- Closes the outer end of a round float on a pool robot's handle. People pull the float out by this end, and may lift the robot by it.
- Datum: the housing's rim, on the axis, outward positive, mm.
- Housing: ASA, rim between radii 42.5 and 44.7.
- A foam core inside has a nose 29 across that ends at +2.6 and must be held there.
- Room: up to +15 outward.
- Pull: allow 200 N.
- The float floods, so there is no pressure on the cap.
- Sun, salt and chlorine; knocks against pool walls.
- Never opened again. 40,000 a year.

The housing is ASA, so an ASA cap can be welded to it by ultrasound, without glue or screws. A ridge 0.3 mm high runs round the middle of the rim and starts the melt. On a joint 274 mm long, 200 N is only 0.7 N/mm.

A spigot 3 mm deep enters the bore with 0.15 mm of clearance at its root and centres the cap during welding.

The cap stands out 6 mm, and its end wall is 2.4 to 2.6 mm thick. The middle is sunk by 0.8 mm, which brings its inner face to +2.8, so the foam nose has 0.2 mm of play. The outer edge stands 1.3 mm proud of the housing and gives fingertips a hold when the float is pulled out.

All faces can be formed by two mould halves, parted at the rim.

CAD program (build123d, mm):

```python
"""Float cap. z = 0 bears on the float housing's rim."""

from build123d import *

DIRECTOR_H = 0.3
DIRECTOR_W = 0.5
FLOAT_R = 44.7
FLOAT_X = (105, 217)
FLOAT_END_X = 223
FLOAT_WALL = 2.2


def outline(*points, r=0):
    with BuildSketch() as shape:
        Polygon(*points, align=None)
        if r:
            fillet(shape.vertices(), r)
    return shape.sketch


def revolved(profile, on=Plane.XY, mode=Mode.ADD):
    """Revolves a sketch, or a list of (radius, height), about the plane's normal."""
    section = Plane.XZ.location * (outline(*profile) if isinstance(profile, list) else profile)
    add(on.location * revolve(section, Axis.Z, mode=Mode.PRIVATE), mode=mode)


CAP_RIM_Z = 0.6

top, bore, seam = FLOAT_END_X - FLOAT_X[1], FLOAT_R - FLOAT_WALL, FLOAT_R - FLOAT_WALL / 2
with BuildPart() as cap:
    revolved([(0, top - 0.8), (23, top - 0.8), (25, top), (FLOAT_R, top), (FLOAT_R + 1.2, top - 1.2), (FLOAT_R + 1.3, CAP_RIM_Z), (FLOAT_R + 0.4, 0),
              (seam + DIRECTOR_W / 2, 0), (seam, -DIRECTOR_H), (seam - DIRECTOR_W / 2, 0), (bore - 0.15, 0), (bore - 0.4, -3), (bore - 1.8, -3), (bore - 1.9, top - 2.6), (25, top - 2.6), (23, top - 3.2), (0, top - 3.2)])

result = cap.part
```
